Bracket that ties a hanging pan camera to the mast behind it. Heights count upward from the camera housing's lower face; the camera's axis is the datum.
- Camera: a fixed Ø102 housing from 0 to 22 mm; four M4 threads at ±38° from the line to the mast, 6 and 16 mm up. Below 0 a Ø102 turret rotates, with screw heads 1.7 mm and a lens rim 3.6 mm proud of it, and must stay free.
- Mast: a Ø114 tube, axis 155 mm behind; four M4 threads at ±32° from the line to the camera, 15 and 50 mm below 0.
- Mast head: a Ø124 block on the tube from 4 mm below 0 upward; don't touch it.
- Sensor head: its flat floor, 28 mm above 0, overhangs the bracket and all its screws.
- The camera is also held from above. Allow 100 N any way at the camera.
- Screws must be reachable with a straight key.
- Outdoors; 40 a year.

The two sets of threads don't overlap in height: the camera's lie above 0, the mast's below. So the bracket is a step, high at the camera and low at the mast, with a full-height block of 82 mm between them.

Each end has a 4 mm ear curved to its cylinder. The camera ear starts 0.5 mm above the housing's lower face, and beneath it the block keeps 6 mm from the turret, 4.3 mm from its screw heads and 2.4 mm from its lens rim. The mast ear stops 1 mm under the mast head, and above it the block keeps 2 mm from the head's side.

The block is 40 mm wide, while the screws sit 32 to 34 mm out on the ears, so a key reaches them past its sides. The upper camera screws lie 12 mm under the sensor head's floor, so their key needs a 130 mm shank, or a handle under 24 mm thick. Fillets of 8.5 mm lead the thin ears into the block.

At 100 N the mast screws take about 10 N m over 35 mm, some 140 N each. I mill it from 6061-T6, from both ends, because each ear stops partway up the block, and drill it in a jig.

CAD program (build123d, mm):

```python
"""Upper saddle. The camera's axis is x = y = 0 and the mast lies toward +x; z counts from the ground, so the brief's 0 is z = 1095."""

import math
from build123d import *

MAST_X = 5
MAST_D = 114
COLLAR_R = 62
CROWN_Z = 1091
CAMERA_X = -150
CAMERA_R = 51
UPPER_PAN_Z = 1095
EAR_T, EAR_CAMERA, EAR_MAST, SADDLE_HALF = 4, 38, 32, 20
UPPER_SADDLE_Z = (1035, 1117)
UPPER_EAR_Z = (1045, 1080)
HOUSING_EAR_Z = (-6, -16)
UP = Vector(0, 0, 1)
FORE = Vector(-1, 0, 0)
AFT = Vector(1, 0, 0)
LEFT = Vector(0, -1, 0)
CUT = Mode.SUBTRACT
PITCH = {3: 0.5, 4: 0.7, 5: 0.8, 6: 1.0, 8: 1.25}
CLEAR = {3: 3.4, 4: 4.5, 5: 5.5, 6: 6.6, 8: 9}


def polar(r, angle, z=0):
    return Vector(r * math.cos(math.radians(angle)), r * math.sin(math.radians(angle)), z)


def outline(points, r=0):
    """A face through corners (x, y), each rounded by r or by its own third number."""
    corners, runs = [Vector(p[0], p[1]) for p in points], []
    for k, p in enumerate(corners):
        radius = points[k][2] if len(points[k]) > 2 else r
        a, b = (corners[k - 1] - p).normalized(), (corners[(k + 1) % len(corners)] - p).normalized()
        half = math.radians(a.get_angle(b)) / 2
        runs.append((p + a * (radius / math.tan(half)), p + (a + b).normalized() * (radius / math.sin(half) - radius), p + b * (radius / math.tan(half))) if radius else (p,))
    edges = []
    for run, following in zip(runs, runs[1:] + runs[:1]):
        edges += [Edge.make_three_point_arc(*run)] if len(run) > 1 else []
        edges += [Edge.make_line(run[-1], following[0])] if (run[-1] - following[0]).length > 1e-5 else []
    return Face(Wire(edges))


def oblong(x0, x1, y0, y1, r=0):
    return outline([(x0, y0), (x1, y0), (x1, y1), (x0, y1)], r)


def disc(r, x=0, y=0):
    return Face(Wire.make_circle(r, Plane(origin=(x, y, 0))))


def sector(r0, r1, a0, a1):
    arcs = [Edge.make_three_point_arc(*(polar(r, a) for a in (a0, (a0 + a1) / 2, a1))) for r in (r0, r1)]
    return Face(Wire([*arcs, *(Edge.make_line(polar(r0, a), polar(r1, a)) for a in (a0, a1))]))


def slab(face, start, stop, plane=Plane.XY, mode=Mode.ADD):
    """Extrudes a sketch on plane from one height to another."""
    return extrude(plane.offset(start) * face, stop - start, dir=plane.z_dir, mode=mode)


def pegs(points, way, d, length, mode=Mode.ADD):
    add([Solid.make_cylinder(d / 2, length, Plane(origin=Vector(p), z_dir=way)) for p in points], mode=mode)


def holes(points, way, d, depth):
    """Holes that start at points and run along way."""
    pegs(points, way, d, depth, CUT)


def tapped(points, way, d, depth):
    """Blind threads, with the tap drill two and a half pitches deeper."""
    holes(points, way, d, depth)
    holes(points, way, round(d - PITCH[d], 1), depth + 2.5 * PITCH[d])


def radial(angles, r, heights, d, depth, blind=False):
    """Holes toward the z axis, from radius r."""
    for angle in angles:
        (tapped if blind else holes)([polar(r, angle, z) for z in heights], -polar(1, angle), d, depth)


def saddle(z0, z1, mast_r, camera_z, mast_z, camera_screws, mast_screws, marks):
    """Reaches from the camera, at the origin, to the mast, with ears that lie on both."""
    span = MAST_X - CAMERA_X
    on_mast = Plane(origin=(span, 0, 0), x_dir=FORE, z_dir=UP)
    with BuildPart() as part:
        slab(oblong(40, span - 45, -SADDLE_HALF, SADDLE_HALF), z0, z1)
        slab(sector(CAMERA_R, CAMERA_R + EAR_T, -EAR_CAMERA - 8, EAR_CAMERA + 8), *camera_z)
        slab(sector(mast_r, mast_r + EAR_T, -EAR_MAST - 7, EAR_MAST + 7), *mast_z, on_mast)
        slab(disc(CAMERA_R), z0, z1, mode=CUT)
        slab(disc(mast_r, span), z0, z1, mode=CUT)
        for r, x, (low, top) in ((CAMERA_R, 0, camera_z), (mast_r, span, mast_z)):
            roots = [e for e in part.edges().filter_by(Axis.Z) if abs(abs(e.center().Y) - SADDLE_HALF) < 0.01 and abs(math.hypot(e.center().X - x, SADDLE_HALF) - r - EAR_T) < 0.01]
            fillet(roots, 8.5)
        radial([-EAR_CAMERA, EAR_CAMERA], CAMERA_R + EAR_T, camera_screws, CLEAR[4], EAR_T + 1)
        for angle in (180 - EAR_MAST, 180 + EAR_MAST):
            holes([AFT * span + polar(mast_r + EAR_T, angle, z) for z in mast_screws], -polar(1, angle), CLEAR[4], EAR_T + 1)
        for s in (-1, 1):
            holes([(74, s * SADDLE_HALF, z) for z in marks], LEFT * s, 4.5, 3)
    return part.part


z = UPPER_SADDLE_Z
with BuildPart() as part:
    add(saddle(*z, MAST_D / 2, z, z, [UPPER_PAN_Z - k for k in HOUSING_EAR_Z], UPPER_EAR_Z, (1042, 1084)))
    slab(oblong(0, CAMERA_R + 6, -50, 50), z[0], UPPER_PAN_Z + 0.5, mode=CUT)  # clear of the turret
    slab(oblong(MAST_X - CAMERA_X - COLLAR_R - 2, 150, -50, 50), CROWN_Z - 1, z[1], mode=CUT)  # clear of the mast head

result = part.part
```
